- Moving plate of a spring-applied brake. Springs push it on a friction lining; a magnet pulls it back 0.2 to 0.4 mm.
- Datum: its friction face, which meets a lining of 31 to 38 mm diameter. The magnet's pole face is 4.05 mm behind it when the brake is closed and new.
- Poles: inner from 9 to 22 mm diameter, outer from 37.6 to 50 mm. They send about 0.3 mWb through the plate at release.
- Six springs of 4.3 mm press on its rear, 21.9 mm from the axis, with 91 N in all.
- Three fixed posts of 4.5 mm, 21.9 mm from the axis and 120 degrees apart, guide it and take 0.63 Nm of torque.
- A 7.8 mm shaft passes through; the surrounding bore is 52 mm.
- The faces must not rust or stick after long standstill.
- 600 pieces a year.

The magnetic path sets the thickness. Flux crosses the plate outwards at the inner pole's edge, through 2π x 11 x 3.8 = 263 mm². At 0.3 mWb that is 1.1 T, which mild steel carries easily. The same 3.8 mm leaves a 0.25 mm air gap, slightly less once plated.

The outside is 50.4 mm, so the plate covers the outer pole and keeps 0.8 mm to the bore. A 9 mm hole clears the shaft by 0.6 mm.

Three 4.6 mm holes slide on the posts. They are reamed, since their play becomes free movement of the held shaft: 0.08 mm after plating, at 21.9 mm radius, is about 0.2 degrees. Each post takes only some 10 N.

S235 sheet is cut by laser, which needs no tool. Both faces are then ground flat, and 10 µm of hard nickel keeps them from rusting.

CAD program (build123d, mm):

```python
"""Brake armature."""

from math import cos, radians, sin
from build123d import *

BRAKE_SCREW_R = 21.9
SPACER_ANGLE = 75
ARMATURE_T = 3.8
ARMATURE_D = 50.4
GUIDE_D = 4.6
BRAKE_BORE = 9


def polar(r, angle):
    return r * cos(radians(angle)), r * sin(radians(angle))


def around(r, angle, count):
    return [polar(r, angle + 360 / count * k) for k in range(count)]


SPACERS = around(BRAKE_SCREW_R, SPACER_ANGLE, 3)


def tube(outside, bore, length):
    with BuildPart() as piece:
        with BuildSketch():
            Circle(outside / 2)
            Circle(bore / 2, mode=Mode.SUBTRACT)
        extrude(amount=length)
    return piece.part


with BuildPart() as armature:
    add(tube(ARMATURE_D, BRAKE_BORE, ARMATURE_T))
    with Locations(SPACERS):
        Hole(GUIDE_D / 2)

result = armature.part
```
